Four joints in each of a delivery robot's four door linkages turn on one of these, so 4,800 are needed a year. One end is fixed in a 6 mm hole through an 8 mm thick aluminium arm and may not stand out on the far side; the other runs in a flanged plastic bush of 6 mm bore and 10 mm length that starts at the arm's face, with 0.5 mm of end play, and must come apart for service. The joint swings slowly through 100 degrees, sees damp cleaning cloths, and carries 185 N sideways when somebody pulls at a locked door in line with its pivot.

Damp cloths and a plastic bush call for a smooth shaft that doesn't rust, so I turn the pin from 303 stainless, which cuts freely. The two halves differ by hundredths. The seat is 6.03 mm for a press fit over the arm's full 8 mm, and the journal is 5.96 mm to run in the bush.

The journal is 13 mm long. A groove for a standard 5 mm E-clip starts 10.5 mm from the arm, which gives the bush its 0.5 mm of play and lets the joint come apart. With 185 N at the middle of the bush, 5 mm out, the bending moment is 925 N mm. On 5.96 mm that makes 45 MPa, and the groove lies beyond the load. Chamfers of 0.4 mm lead both ends in.

CAD program (build123d, mm):

```python
"""Pivot pin. Its part below z = 0 is pressed flush into an arm or link."""

from build123d import *

FOOTED = (Align.CENTER, Align.CENTER, Align.MIN)
HUNG = (Align.CENTER, Align.CENTER, Align.MAX)
PIVOT_BORE = 6  # bore of the bush and of the arm's hole
PIVOT_L = 10  # length of the bush, flange included
ARM_T = 8
END_PLAY = 0.5
PIN_TIGHT, PIN_D, PIN_L = 0.03, PIVOT_BORE - 0.04, 13
CLIP_D, CLIP_AT, CLIP_W = 5, PIVOT_L + END_PLAY, 0.75  # groove for DIN 6799 5

with BuildPart() as pin:
    Cylinder(PIN_D / 2, PIN_L, align=FOOTED)
    Cylinder((PIVOT_BORE + PIN_TIGHT) / 2, ARM_T, align=HUNG)
    rims = pin.edges().filter_by(GeomType.CIRCLE).sort_by(Axis.Z)
    chamfer([rims[0], rims[-1]], 0.4)
    with Locations((0, 0, CLIP_AT)):
        Cylinder(PIN_D, CLIP_W, align=FOOTED, mode=Mode.SUBTRACT)
        Cylinder(CLIP_D / 2, CLIP_W, align=FOOTED)

result = pin.part
```
